In a layered transformer coil, the secondary's leads cross a gap between the end of the winding and the former's cheek. This part fills that gap and beds the leads.

- Gap: 2 mm long. The primary below also ends 2 mm from the cheek, under a layer of tape that reaches the cheek.
- Surface beneath: 11.8 mm wide, 12.4 mm high, corner radii 1.95 mm.
- Secondary beside it: 1.3 mm thick on three sides, 1.5 mm on the pin side. The next tape must run level over both.
- Leads: four 1.4 mm sleeves cross on the pin side in two pairs, centred 2.54 mm either side of the middle. They continue through slots in the cheek and may not stand above the winding.
- Insulation: 500 V and 4 mm of creepage between secondary and primary.
- Varnished with the coil. Yearly need: 1,000.

The gap needs a solid insulating ring that also lets four sleeves through. Since it sits between a winding and a cheek, I wind it in place from narrow insulating tape, which needs no tool and follows the coil's outline.

It is 2 mm wide and fills the gap. Creepage then runs 2 mm out to the cheek and 2 mm back under the layer tape, 4 mm in all. The ring is built up to the winding's own height, 1.3 mm on three sides and 1.5 mm on the pin side, so the next tape lies level.

On the pin side I cut two open beds, each 2.8 mm wide and 1.4 mm deep, for two 1.4 mm sleeves side by side. The sleeves end flush with the surface, where the next tape can hold them down. The first turn stays uncut: 0.1 mm remains under the beds and keeps the tape a closed ring. Between the beds stands a 2.3 mm web, which keeps the pairs in line with their slots.

The part in build123d (millimetres):

```python
"""Middle lead tape."""

from build123d import *

grid = 2.54
tube = 9.7
tube_r = 0.9
pin_pitch = 2 * grid
margin = 2
builds = (0.9, 0.15, 1.3, 0.15, 0.9, 0.15)  # half the primary, tape, secondary, tape, half the primary, tape
pin_builds = (1.5, 0.15) * 3  # on the pin side, outside the core, the coil swells over its leads; drawn so from cheek to cheek
sleeve = 1.4
slot_y = pin_pitch / 2
slot_near, slot_far = slot_y - sleeve / 2, slot_y + sleeve / 2  # two sleeves lie side by side in each slot
high_wrap, low_wrap, corner_wrap = (2.5, (0.2, 0.5, 1)), (3.5, (0, 0.5, 1)), (2.5, (1, 1, 0))
lead_outs = {  # by layer: end of the winding, place across the coil, pin, wrap, net, colour, free length
    0: [("start", -slot_far, 4, high_wrap, "DRAIN", "blue", 10), ("finish", -slot_near, 3, high_wrap, "LINK", "white", 10)],
    2: [("start A", -slot_near, 6, corner_wrap, "SEC", "yellow", 15), ("start B", -slot_far, 7, high_wrap, "SEC", "yellow", 8.2),
        ("finish A", slot_near, 8, high_wrap, "GND", "black", 8.2), ("finish B", slot_far, 9, high_wrap, "GND", "black", 8.2)],
    4: [("start", slot_near, 3, low_wrap, "LINK", "white", 7.2), ("finish", slot_far, 2, low_wrap, "VIN", "red", 7.2)],
}
lead_zs = {n: (sleeve - tube) / 2 - sum(pin_builds[:n + 1]) for n in lead_outs}  # from the coil's axis; the next tape bears on the sleeves
n = 2
length = margin
slots = [-slot_y, slot_y]

with BuildPart() as layer:
    with BuildSketch(Plane.YZ):
        for count, mode in ((n + 1, Mode.ADD), (n, Mode.SUBTRACT)):
            build, pin_build = sum(builds[:count]), sum(pin_builds[:count])
            with Locations((0, (build - pin_build) / 2)):
                RectangleRounded(tube + 2 * build, tube + build + pin_build, tube_r + build, mode=mode)
        for y in slots:
            with Locations((y, lead_zs[n] - sleeve / 2)):
                RectangleRounded(2 * sleeve, 2 * sleeve, sleeve / 2, mode=Mode.SUBTRACT)
    extrude(amount=length / 2, both=True)

result = layer.part
```
